- Front half of a tilting camera ball under a drone; cameras and bearings are fixed in it, and a rear half closes it.
- Datum: ball centre, on the tilt axis, looking level.
- It turns inside a fork: arm faces 41 mm to each side, a hollow of 52 mm radius elsewhere.
- Cameras: daylight, 20 mm lens hood, 11 mm up; thermal, 16 mm, 12 mm down; both 2 mm right of centre.
- Tilt motor housing, 44 mm across, on the left; bearing cup, 32 mm, on the right. Both start 36 mm out. Axle flanges of 34 mm pass outside them.
- Tilt range: 20° up to 90° down. A 5 mm peg on the right arm, 26 mm above the axis and reaching in to 38 mm, must stop the ball 4° beyond.
- Weather: light rain. 30 a year.

Splitting the ball at the tilt axis lets motor, bearing and cameras go in from behind, and two screws then close it. Sintered PA12 suits the thin curved shell with its seats inside.

- The radius is 50 mm and the sides are flat at 40 mm, so 2 mm stays free in the hollow and 1 mm at the arms.
- The front is cut flat at 43 mm. That gives a face 51 mm across, wide enough for both lens openings.
- Walls are 1.5 mm, and 2 mm at the front face, where the lens hoods are bonded into their openings. The right side is 4.5 mm thick, so that 1.5 mm is left behind the peg's recess.
- Half-round seats of 44.2 and 32.2 mm take motor housing and bearing cup with a thin glue line.
- In the right side a recess 3 mm deep lets the peg travel. Its end in this half stops the ball 4° beyond 20° up.
- Pilot holes of 1.8 mm, 37 mm above and below the axis, take thread-forming screws.

The model, in CadQuery:

```python
"""Ball front."""

import math
import cadquery as cq

PILOT = 1.8  # for 2.2 thread-forming screws
BALL_R = 50
BALL_FLAT = 40
BALL_FACE = 43
BALL_WALL = 1.5
LOOK_DOWN = 20
ARM_IN = 41
AXLE_FLANGE = (34, 4)
AXLE_SHOULDER = (19.5, 1)
HOUSING_D = 44
CUP_D = 32
DAY_WINDOW, THERMAL_WINDOW = (20, 11), (16, -12)  # diameter, height in the face
BALL_SCREWS = (-37, 37)
TILT_RANGE, OVERTRAVEL = (-40, 70), 4  # degrees down from LOOK_DOWN; the stops lie this far beyond each end
STOP_D, STOP_R, STOP_DEPTH, STOP_PLAY = 5, 26, 3, 1  # a peg on the right arm runs in a recess of the ball, so that the leads can't wind up


def block(x, y):
    return (
        cq.Workplane("XY", origin=(x[0], y[0], 0))
        .box(x[1] - x[0], y[1] - y[0], 3 * BALL_R, centered=(False, False, True))
    )


def across(d, y0, y1):
    return cq.Workplane("XZ", origin=(0, y0, 0)).circle(d / 2).extrude(y0 - y1)


CAMERA_Y = 2

# Looking along -x, about the tilt axis y.
face, floor = ARM_IN - AXLE_FLANGE[1] - AXLE_SHOULDER[1], BALL_FLAT - STOP_DEPTH
beyond = OVERTRAVEL + math.degrees(math.asin(STOP_D / 2 / STOP_R))
screws = cq.Workplane("YZ").pushPoints([(0, z) for z in BALL_SCREWS])

room = (
    cq.Workplane("XZ")
    .sphere(BALL_R - BALL_WALL)
    .intersect(block((2 - BALL_FACE, 60), (BALL_WALL - BALL_FLAT, floor - BALL_WALL)))
    .cut(across(HOUSING_D + 4, -50, -26))
    .cut(across(CUP_D + 8, 30, 50))
    .cut(screws.circle(4).extrude(60, both=True))
)

half = (
    cq.Workplane("XZ")
    .sphere(BALL_R)
    .intersect(block((-BALL_FACE, 0), (-BALL_FLAT, BALL_FLAT)))
    .cut(room)
    .cut(across(AXLE_FLANGE[0] + 2, -50, -face))
    .cut(across(HOUSING_D + 0.2, -face, -20))
    .cut(across(AXLE_FLANGE[0] + 2, face, 50))
    .cut(across(CUP_D + 0.2, 20, face))
)

for d, z in (DAY_WINDOW, THERMAL_WINDOW):
    half = half.cut(cq.Workplane("YZ", origin=(-60, CAMERA_Y, z)).circle((d + 0.2) / 2).extrude(25))

# the stop's recess, open at the rim, where the peg enters
recess = (
    cq.Workplane("YZ")
    .moveTo(floor, STOP_R - STOP_D / 2 - STOP_PLAY)
    .rect(BALL_R - floor, BALL_R, centered=False)
    .revolve(TILT_RANGE[1] - TILT_RANGE[0] + 2 * beyond, (0, 0, 0), (1, 0, 0))
    .rotate((0, 0, 0), (0, 1, 0), LOOK_DOWN + TILT_RANGE[0] - beyond)
)

half = half.cut(recess).cut(screws.circle(PILOT / 2).extrude(-7))

result = half
```
